The left wall of a bench robot's base ties two cross members together and carries one column of the bridge. Measure x inward from its outer face, y rearward and z up from its lower edge. A nose cap meets it at y −239 and the rear panel at y 198, where M4 screws enter at x 14, z 10 and 85. The cross members' tabs bear at x 22, with M6 screws from inside at y −212 and 142, z 34 and 60. The column bears on the outer face, with M5 screws at y 71.5 and 126.5, z 16 and 83, and 4 mm dowels at y 66 and 132, z 5. If the head runs into its stop, the column brings 360 N sideways and about 140 N m. The base is 95 mm high and stands indoors; 300 are needed a year.

The section is the same from end to end and all joints lie on its faces, so I extrude it in 6063-T6 and machine only holes. It is 22 × 95 mm and 437 mm long, with a hollow that saves weight.

The inner wall is 7 mm thick, which gives the M6 screws seven turns of thread. Two T-slots of size 6 run along the outer face at z 16 and 83, so the column's screws need no threads in the wall. The column's moment pulls on two screws at a time: 140/0.067 = 2,100 N, or about 1,050 N each, which a nut spreads over both 2 mm lips of its slot.

Slots let the column shift, so two reamed holes, 7 mm deep, hold pressed dowels that set its place. The M4 threads for the rear panel go into solid metal above and below the hollow. The member is powder coated, with its joint faces masked.

The model, in FreeCAD:

```python
"""Left side member."""

import FreeCAD as App
import Part
from FreeCAD import Vector

BACK = Vector(0, 1, 0)


def both(half, middle=0):
    return (middle - half, middle + half)


def grid(*axes):
    """Every point that the given x, y and z values make."""
    xs, ys, zs = [a if isinstance(a, tuple) else (a,) for a in axes]
    return [Vector(x, y, z) for x in xs for y in ys for z in zs]


PITCH = {2.5: 0.45, 3: 0.5, 4: 0.7, 5: 0.8, 6: 1, 8: 1.25}
TAP_DRILL = {2.5: 2.05, 3: 2.5, 4: 3.3, 5: 4.2, 6: 5, 8: 6.8}
DOWEL_PRESS = 3.98
DOWEL_SEAT = 7
BASE_H = 95
SIDE_T, SIDE_FRONT, SIDE_REAR = 22, -239, 198
SIDE_SLOTS = (16, 83)
SIDE_PORT_X, SIDE_PORTS = -14, (10, 85)
FRAME_Y = -35
CROSS_REACH = 145
CROSS_BOLT_Y = 32
CROSS_BOLT_Z = (31, 57)
TRAY_T = 3
COLUMN_Y = 99
COLUMN_DOWEL = (33, 5)


def block(xs, ys, zs):
    spans = (xs, ys, zs)
    size = [abs(span[1] - span[0]) for span in spans]
    return Part.makeBox(*size, Vector(*[min(span) for span in spans]))


def rounded_block(xs, ys, zs, radius):
    """A block with its four edges along Y rounded."""
    shape = block(xs, ys, zs)
    length = abs(ys[1] - ys[0])
    edges = [e for e in shape.Edges if abs(e.BoundBox.YLength - length) < 0.01]
    return shape.makeFillet(radius, edges)


def holes(shape, out, points, d, depth):
    return shape.cut([Part.makeCylinder(d / 2, depth, p, -out) for p in points])


def cones(shape, out, points, depth, wide, height):
    return shape.cut([Part.makeCone(wide / 2, 0, height, p - out * depth, -out) for p in points])


def blind_tapped(shape, out, points, m, depth):
    """A thread at its major diameter, with the tap drill and its point below."""
    shape = holes(shape, out, points, m, depth)
    shape = holes(shape, out, points, TAP_DRILL[m], depth + 2 * PITCH[m])
    return cones(shape, out, points, depth + 2 * PITCH[m], TAP_DRILL[m], 0.3 * TAP_DRILL[m])


def dowel_seats(shape, out, points, d):
    """Reamed blind for a dowel, with the pilot drill and its point below."""
    pilot = round(d - 0.2, 1)
    shape = holes(shape, out, points, d, DOWEL_SEAT)
    shape = holes(shape, out, points, pilot, DOWEL_SEAT + 0.5)
    return cones(shape, out, points, DOWEL_SEAT + 0.5, pilot, 0.3 * pilot)


hand = -1

length = (SIDE_FRONT, SIDE_REAR)
part = rounded_block((0, -hand * SIDE_T), length, (0, BASE_H), 0.8)
part = part.cut(rounded_block((-hand * 4, -hand * 15), length, (26, 73), 1.5))
for z in SIDE_SLOTS:  # T-slots, size 6
    part = part.cut(block((0, -hand * 3), length, both(3.1, z)))
    part = part.cut(rounded_block((-hand * 2, -hand * 7), length, both(5.5, z), 0.5))
inward = Vector(-hand, 0, 0)
part = holes(part, inward, grid(-hand * SIDE_T, both(CROSS_REACH + CROSS_BOLT_Y, FRAME_Y), tuple(z + TRAY_T for z in CROSS_BOLT_Z)), 6, 7)
part = blind_tapped(part, BACK, grid(hand * SIDE_PORT_X, SIDE_REAR, SIDE_PORTS), 4, 10)
part = dowel_seats(part, Vector(hand, 0, 0), grid(0, both(COLUMN_DOWEL[0], COLUMN_Y), COLUMN_DOWEL[1]), DOWEL_PRESS)

result = part.removeSplitter()
Part.show(result)
```
